Two optical limit sensors stand on a small circuit board beside a turning table. They need a guard against room light and fingers.

Datum: midway between two M2.5 screws, 23 mm apart on a level line, in the plane of the spacers that this part rests on. "In" means toward the table.

- Board: 30 mm long, from 3.4 mm below to 15.1 mm above the screws, 2.3 mm in
- Sensors reach 7.3 mm in, at the board's upper edge
- Table rim: 9.8 mm in, turning, 13 to 19 mm above the screws
- A plug enters the board from below and must stay reachable
- Knocks from hands; dry air
- 600 a year

Light comes from above and from outside, so two faces are enough: a wall behind the board and a roof over the sensors. That is one bend in 0.8 mm sheet, laser-cut without tooling. The underside stays open for the plug.

The wall is 30 mm long, like the board, and ends 3.5 mm below the screws, just covering the board's lower edge. The roof's underside is 15.4 mm above them, 0.3 mm over the board. It reaches 8 mm in, which covers the sensors by 0.7 mm and stays 1.8 mm from the turning rim.

I use 430 stainless, blackened: the dark surface reflects little light, and a scratch from handling will not rust. Free corners are rounded to 1 mm, and 2.9 mm holes pass the screws.

CAD program (CadQuery, mm):

```python
"""Sensor hood. A bent sheet; z = 0 is the inside of its wall, the origin midway between the screws.

y is up and z points away from the table. SENSOR_SCREW_Z, HOOD_TOP and HOOD_BOTTOM are heights above the underside of the table's base.
"""

import cadquery as cq

CLEAR = {1.6: 1.8, 2: 2.2, 2.5: 2.9}
SENSOR_SCREW_Y, SENSOR_SCREW_Z = 11.5, 16
HOOD_L, HOOD_T, HOOD_W, HOOD_TOP, HOOD_BOTTOM, HOOD_CORNER = 30, 0.8, 8.8, 32.2, 12.5, 1
SENSOR_SCREWS = [(-SENSOR_SCREW_Y, 0), (SENSOR_SCREW_Y, 0)]

top, bottom = HOOD_TOP - SENSOR_SCREW_Z, HOOD_BOTTOM - SENSOR_SCREW_Z
hood = (
    cq.Workplane("YZ")
    .moveTo(bottom, 0)
    .lineTo(top - 2 * HOOD_T, 0)
    .tangentArcPoint((HOOD_T, -HOOD_T))
    .lineTo(top - HOOD_T, HOOD_T - HOOD_W)
    .lineTo(top, HOOD_T - HOOD_W)
    .lineTo(top, -HOOD_T)
    .tangentArcPoint((-2 * HOOD_T, 2 * HOOD_T))
    .lineTo(bottom, HOOD_T)
    .close()
    .extrude(HOOD_L / 2, both=True)
)
hood = hood.edges("(|Z and <Y) or (|Y and <Z)").fillet(HOOD_CORNER)
hood = hood.faces(">Z").workplane(origin=(0, 0, 0)).pushPoints(SENSOR_SCREWS).hole(CLEAR[2.5])

result = hood
```
